A servo motor drives a greased hub gear, and this piece joins the two shafts. The seal that keeps the grease out of the motor runs on it. Stations are from the motor's flange face.

- Motor shaft: 19 mm, 30 mm long, with a 6 mm key from 9 to 27.
- Gear shaft: 17-tooth spline, module 0.6, 25° pressure angle, 11.8 mm over the teeth, from 36 to 47; it must slide in and out and tolerate a small misalignment.
- Seal: 30 × 42 × 7 mm, from 40 to 47, pushed over the piece when the motor is fitted.
- Room: a 43.8 mm bore up to the seal, then 34 mm diameter, closed at 50.
- Torque 21 Nm at peak, both ways; 3,000 rpm.
- It must not creep along the motor's shaft.
- Yearly need: 600.

The seal sets the outside at 30 mm, and the rest fits within it. From one end a 19.03 mm bore, 21 mm deep, takes the motor's shaft and key; an M5 set screw, a quarter turn from the keyway, stops it creeping. From the other end a broached socket takes the gear's spline with a little play, so the shafts need not be exactly in line. A 2.5 mm web between the two keeps grease from the motor's shaft.

Both broached bores are blind, so each ends in a 4 mm wide relief for the chips. The keyway's relief leaves 1.8 mm of wall, where 21 Nm makes only about 10 MPa.

It is turned from heat-treated 42CrMo4. The nose is induction hardened and ground for the seal, and tapers by 0.9 mm over its last 2.5 mm, so that it enters the lip without cutting it.

The model, in CadQuery:

```python
"""Coupling. Keyed on the motor's shaft; its nose runs in the front seal, and its spline in the gear's grease.

z runs toward the gear, with the motor's flange face at z = -73.
"""

import cadquery as cq
from math import acos, cos, degrees, hypot, pi, radians, sin, tan

SLIP = 0.03
EDGE = 0.5  # lead-in chamfer
LEAD_L, LEAD_DROP = 2.5, 0.9  # 20 degrees, where the seal's lip is led on
SUPPORT_IN = 48
SUPPORT_T = 25
SUPPORT_OUT = SUPPORT_IN + SUPPORT_T
FRONT_SEAL = (30, 42, 7)
INPUT_SPLINE = (0.6, 17, 0.35, 25)  # module, teeth, shift, pressure angle: full-depth teeth off a gear hob in place of DIN 5480
INPUT_SPLINE_R = INPUT_SPLINE[0] * (INPUT_SPLINE[1] / 2 + INPUT_SPLINE[2] + 1)
INPUT_SOCKET_R = 4.9
KEY = {14: (5, 3, 2.3), 15: (5, 3, 2.3), 19: (6, 3.5, 2.8)}  # DIN 6885: width, depth in shaft, depth in hub
MOTOR_SHAFT_D, MOTOR_SHAFT_L = 19, 30
COUPLING_FROM, COUPLING_STEP, SOCKET_FLOOR, COUPLING_TO, COUPLING_SCREW_AT = -64, MOTOR_SHAFT_L - SUPPORT_OUT, -40.5, -24, -55
COUPLING_R, MOTOR_BORE_R = FRONT_SEAL[0] / 2, (MOTOR_SHAFT_D + SLIP) / 2
CHIP_ROOM_W, KEY_ROOM_R, SPLINE_ROOM_R = 4, 13.2, 6.3  # at the blind end of each broached bore
COUPLING_LAND = [(COUPLING_R, COUPLING_FROM, EDGE), (COUPLING_R, COUPLING_TO - LEAD_L), (COUPLING_R - LEAD_DROP, COUPLING_TO)]
COUPLING = [(MOTOR_BORE_R, COUPLING_FROM, EDGE), *COUPLING_LAND, (INPUT_SOCKET_R, COUPLING_TO, 1), (INPUT_SOCKET_R, SOCKET_FLOOR), (0, SOCKET_FLOOR), (0, COUPLING_STEP),
            (MOTOR_BORE_R, COUPLING_STEP)]


def polar(r, angle):
    return r * cos(radians(angle)), r * sin(radians(angle))


def chamfered(corners):
    """The points of an outline whose corners are (r, z) or (r, z, chamfer)."""
    points = []
    for before, (r, z, *size), after in zip([corners[-1], *corners], corners, [*corners[1:], corners[0]]):
        for near in (before, after) if size else ():
            share = size[0] / hypot(near[0] - r, near[1] - z)
            points.append((r + share * (near[0] - r), z + share * (near[1] - z)))
        if not size:
            points.append((r, z))
    return points


def disc(r, z0, z1):
    """A plain disc, to cut a groove in a bore."""
    return cq.Workplane("XY", origin=(0, 0, z0)).circle(r).extrude(z1 - z0)


def flank(module, teeth, shift, thinner, root, tip, angle):
    """(radius, angle from the tooth's middle) along an involute flank."""
    pressure = radians(angle)
    base = module * teeth / 2 * cos(pressure)
    half = (pi / 2 + 2 * shift * tan(pressure) - thinner / module) / teeth + tan(pressure) - pressure
    start = max(root, base)
    radii = [start + (tip - start) * (k / 5) ** 1.5 for k in range(6)]
    return [(r, degrees(half - tan(acos(base / r)) + acos(base / r))) for r in radii]


def broach_outline(module, teeth, shift, pressure, thinner, root, tip):
    """The corners of a broach for inner teeth, with a gap on +x."""
    side = flank(module, teeth, shift, thinner, root, tip, pressure)
    side = [(root, side[0][1]), *side] if side[0][0] > root else side
    tooth = [(r, -angle) for r, angle in side] + [(tip, 0)] + side[::-1]
    return [polar(r, k * 360 / teeth + angle) for k in range(teeth) for r, angle in tooth]


COUPLING_BROACH = broach_outline(*INPUT_SPLINE, -0.02, INPUT_SOCKET_R - 0.1, INPUT_SPLINE_R + 0.13)


def broach(outline, start, end):
    return cq.Workplane("XY", origin=(0, 0, start)).polyline(outline).close().extrude(end - start)


def keyway(shaft, start, end):
    """A hub's keyway toward +x."""
    width, _, depth = KEY[shaft]
    return cq.Workplane("XY", origin=(0, 0, start)).box(shaft / 2 + depth, width, end - start, centered=(False, True, False))


screw_hole = cq.Workplane("XZ", origin=(0, 0, COUPLING_SCREW_AT)).circle(5 / 2).extrude(-2 * COUPLING_R)

coupling = (
    cq.Workplane("XZ")
    .polyline(chamfered(COUPLING))
    .close()
    .revolve(360, (0, 0), (0, 1))
    .cut(disc(KEY_ROOM_R, COUPLING_STEP - CHIP_ROOM_W, COUPLING_STEP))
    .cut(disc(SPLINE_ROOM_R, SOCKET_FLOOR, SOCKET_FLOOR + CHIP_ROOM_W))
    .cut(keyway(MOTOR_SHAFT_D, COUPLING_FROM, COUPLING_STEP - CHIP_ROOM_W / 2))
    .cut(broach(COUPLING_BROACH, SOCKET_FLOOR + CHIP_ROOM_W / 2, COUPLING_TO))
    .cut(screw_hole)
)

result = coupling
```
